In the lower jaw of a battery clamp, this contact takes 500 A for 10 s from a cable to a battery post and may warm by 60 K at most. Take the 6.2 mm rivet hole in the jaw's floor as datum, x toward the nose. The jaw's walls are 23.5 mm apart inside, its nose wall is about 20 mm ahead, and the closing plane lies 12.6 mm above the floor at the rivet and 11.1 mm at x = 16.5. Behind the rivet the floor sinks into a round hollow, about 5 mm deep at x = -41; a spring coil begins 48 mm back. The buyer fits a cable from behind with pliers: either 25 mm², 6.5 mm over the strands and 10 mm over the jacket, or 35 mm², up to 12.7 mm over the jacket. Posts of 15.9 or 17.5 mm and terminals up to 32 mm come from the side or the nose and press with up to 80 N, sometimes on one side. We need 200,000 a year.

Cable joint and teeth are one piece of copper, so no second joint lies in the current's way. It is pressed from 1.2 mm strip with inside radii of 2.4 mm, twice the strip.

The trough is 22.9 mm wide, so the jaw's walls stop it turning on its single rivet. Its side walls run on from the teeth to the crimps, which keeps about 20 mm² of section: 25 A/mm² warms copper by some 32 K in 10 s.

Two teeth in each side wall stand 10.3 mm apart, with a hollow tighter than either post, so the tips bite. The front wall reaches the closing plane to hold thin lugs, and a V notch 7 mm wide in it grips a post that comes from the nose.

The tail drops into the hollow, which backs it while the tabs are closed. The crimps are 7.5 mm wide for the strands and 13 mm for the jacket.

CAD program (FreeCAD, mm):

```python
"""Jaw insert."""

import FreeCAD as App
import Part
from FreeCAD import Vector
from math import cos, radians, sin, tan

SHEET = 1.1
JAW_ANGLE = 5
HOLLOW = Vector(15, 17.8, 0)
JAW_RIVET_X = 61.5
BITE_LIP = 0.1
OUTER_WIDTH = 28.5
EAR_PLAY = 0.3  # a side
INNER_WIDTH = OUTER_WIDTH - 2 * (SHEET + EAR_PLAY)
COPPER, COPPER_R = 1.2, 3.6  # strip, and the radius between floor and walls
INSERT_WIDTH = INNER_WIDTH - 2 * (SHEET + EAR_PLAY)  # the jaw's walls keep it from turning
INSERT_FRONT, INSERT_REAR, TAIL_END = 16.5, -8, -41
STRAND_WIDTH, JACKET_WIDTH = 7.5 + 2 * COPPER, 13 + 2 * COPPER  # crimps for 25 to 35 mm2; upright, not flared
INSERT_PLAN = [(INSERT_FRONT, INSERT_WIDTH / 2, 4.8), (-5, INSERT_WIDTH / 2, 5), (-14, STRAND_WIDTH / 2, 10), (-25.5, STRAND_WIDTH / 2, 15), (-33, JACKET_WIDTH / 2, 10)]
INSERT_FLOOR = [(-12, 0, 12), (-18.5, -1.8, 20), (TAIL_END - 5, -3.9)]
TOOTH = (7.5, 12, 0.4)  # the teeth of both jaws are alike and reach the middle, to close on a flat lug
TEETH = [(INSERT_REAR, 5.5), (-2.8, 12.3, 0.4), (2.3, 7.8, 6), TOOTH, (12, 5.5, 0.6), (14, 5.5, 0.6)]
TABS = [(TAIL_END, 13, 1.5), (-32, 13, 1.5), (-32, 2.5, 1), (-24.5, 2.5, 1), (-24.5, 10, 1.5), (-14.5, 10.5, 1.5), (-14.5, 4.5, 1)]  # jacket, strands
BITE_WIDTH, BITE_DEPTH = 7, 2  # a notch in the front wall, whose corners bite a post from above
RIVET_D, RIVET_PLAY = 6, 0.2
RIVET_HOLE = RIVET_D + RIVET_PLAY


def on_jaw(x):
    return Vector(x, HOLLOW.y - (x - HOLLOW.x) * tan(radians(JAW_ANGLE)), 0)


def bite_height(x):
    """Over the jaw's floor, of the plane where the inserts' front walls meet."""
    return (on_jaw(JAW_RIVET_X).y - BITE_LIP - x * sin(radians(JAW_ANGLE))) / cos(radians(JAW_ANGLE)) - SHEET


BITE_TOP = bite_height(INSERT_FRONT)


def both_sides(half):
    """Corners (x, y, ...) and their mirror images about the x axis."""
    return [*half, *((x, -y, *radius) for x, y, *radius in reversed(half))]


def rounded(corners):
    """A polygonal face on the XY plane from corners (x, y) or (x, y, radius)."""
    points = [Vector(corner[0], corner[1], 0) for corner in corners]
    bends = []  # each a sharp point, or the start, middle and end of an arc
    for i, corner in enumerate(corners):
        point = points[i]
        if len(corner) < 3:
            bends.append([point])
            continue
        radius = corner[2]
        back = (points[i - 1] - point).normalize()
        ahead = (points[(i + 1) % len(points)] - point).normalize()
        half_angle = back.getAngle(ahead) / 2
        reach = radius / tan(half_angle)
        inward = (back + ahead).normalize()
        bends.append([
            point + back * reach,
            point + inward * (radius / sin(half_angle) - radius),
            point + ahead * reach,
        ])
    edges = []
    for previous, bend in zip(bends[-1:] + bends[:-1], bends):
        edges.append(Part.LineSegment(previous[-1], bend[0]).toShape())
        if len(bend) == 3:
            edges.append(Part.Arc(*bend).toShape())
    return Part.Face(Part.Wire(edges))


def extrude_across(face):
    """Stand a face up on the XZ plane and extrude it over more than the insert's width."""
    upright = face.rotated(Vector(0, 0, 0), Vector(1, 0, 0), 90)
    return upright.translated(Vector(0, INSERT_WIDTH, 0)).extrude(Vector(0, -2 * INSERT_WIDTH, 0))


def insert_form(inset=0):
    """The solid that an insert's outside, or inset by the strip its inside, wraps; it runs on past the trimmed edges."""
    rear, top = INSERT_FLOOR[-1][0], BITE_TOP + 6
    profile = rounded(
        [(rear, top + 2 * inset), (INSERT_FRONT + 5, top + 2 * inset), (INSERT_FRONT + 5, 0), *INSERT_FLOOR]
    )
    plan = rounded(both_sides([*INSERT_PLAN, (rear - 5, JACKET_WIDTH / 2)]))
    if inset:
        profile = profile.makeOffset2D(-inset, 2)
        plan = plan.makeOffset2D(-inset, 2)
    block = plan.translated(Vector(0, 0, -2 * top)).extrude(Vector(0, 0, 4 * top))
    form = extrude_across(profile).common(block)
    # the floor's edges along the walls and the front
    floor_edges = []
    for edge in form.Edges:
        box = edge.BoundBox
        along_wall = box.YMin * box.YMax > 0
        if box.ZMax < COPPER_R and (along_wall or box.XMin > 0):
            floor_edges.append(edge)
    return form.makeFillet(COPPER_R - inset, floor_edges)


edge = TABS + TEETH

front = [*((x, bite_height(x)) for x in (edge[-1][0], INSERT_FRONT + 1)), (INSERT_FRONT + 1, -BITE_TOP)]
trim = extrude_across(rounded([(edge[0][0], -BITE_TOP), *edge, *front]))

notch = rounded(
    [(-BITE_WIDTH, BITE_TOP + BITE_DEPTH), (0, BITE_TOP - BITE_DEPTH, 1), (BITE_WIDTH, BITE_TOP + BITE_DEPTH)]
)
notch = notch.rotated(Vector(0, 0, 0), Vector(1, 1, 1), 120)  # x to y, y to z
notch = notch.translated(Vector(INSERT_FRONT, 0, 0)).extrude(Vector(-2 * COPPER, 0, 0))

rivet_hole = Part.makeCylinder(RIVET_HOLE / 2, 4 * COPPER, Vector(0, 0, -2 * COPPER))

result = (
    insert_form()
    .cut(insert_form(COPPER))
    .common(trim)
    .cut(notch)
    .cut(rivet_hole)
    .removeSplitter()
)
Part.show(result)
```
